Background: the playing surface of a table football game, on which a 32 mm ball must roll true. It is held by its edges and slid in from one side during assembly.

Requirements, from the centre of the field:
- Side walls 586 mm apart, each with a groove 5 mm deep; end walls 1,044 mm apart, with grooves 3 mm deep. All grooves are 6.6 mm wide. In the middle of each end wall a goal mouth, 160 mm wide, cuts through the groove and reaches 8 mm below the field's underside.
- Two battens, 24 mm wide, cross underneath at 176 mm either side of the centre.
- Four corner ramps sit on top, held from below by 2.9 mm screws at (±497, ±238) and (±467, ±268).
- Corners of the folding legs come to rest against the underside, within 17 mm of the side walls.
- Dry indoor use; 20,000 a year.

A ball shows up any dip, so the surface must be flat and even: MDF sheet, sawn to size, drilled and painted green.

It is 6 mm thick, which leaves 0.6 mm in the grooves for paint and for sliding it in. The size of 1,049 x 595 mm stops 0.5 mm short of every groove bottom, so the walls close on each other and not on the field. It still sits 4.5 mm deep in the side walls and 2.5 mm in the end walls.

The longest strip without support is 334 mm, from a batten to an end wall. At 4.5 kg/m² it sags about 0.1 mm under its own weight. Across each goal mouth the edge hangs free for 160 mm; taken as a beam 40 mm wide that carries half the strip, it sags another 0.03 mm there. So a thicker board is not needed.

Eight 3.2 mm holes clear the ramp screws, which pull the ramps down onto the surface.

The model, in OpenSCAD:

```openscad
// Field.

$fn = 96;

WIDTH = 610;
BOARD = 12;
INSIDE = WIDTH - 2 * BOARD;
FIELD_T = 6;
FIELD_PLAY = 0.5;
SIDE_GROOVE = 5;
GOAL_GROOVE = 3;
RAMP_GAP = 1;
RAMP_SCREW = [24, 54];
BOX_ALONG = 562;
BOX_W = 80;
FIELD_L = 2 * (BOX_ALONG - BOX_W / 2 + GOAL_GROOVE - FIELD_PLAY);
FIELD_W = INSIDE + 2 * (SIDE_GROOVE - FIELD_PLAY);
SMALL_CLEAR = 3.2;
RAMP_SCREWS = [RAMP_SCREW, [RAMP_SCREW[1], RAMP_SCREW[0]]];
FIELD_HOLES = [
    for (q = [[-1, -1], [1, -1], [1, 1], [-1, 1]], s = RAMP_SCREWS)
        [q[0] * (BOX_ALONG - BOX_W / 2 - RAMP_GAP - s[0]),
         q[1] * (INSIDE / 2 - RAMP_GAP - s[1])]
];
eps = 0.01;

difference() {
    cube([FIELD_L, FIELD_W, FIELD_T], center = true);

    // for the ramps' screws
    for (p = FIELD_HOLES)
        translate(p)
            cylinder(d = SMALL_CLEAR, h = FIELD_T + 2 * eps, center = true);
}
```
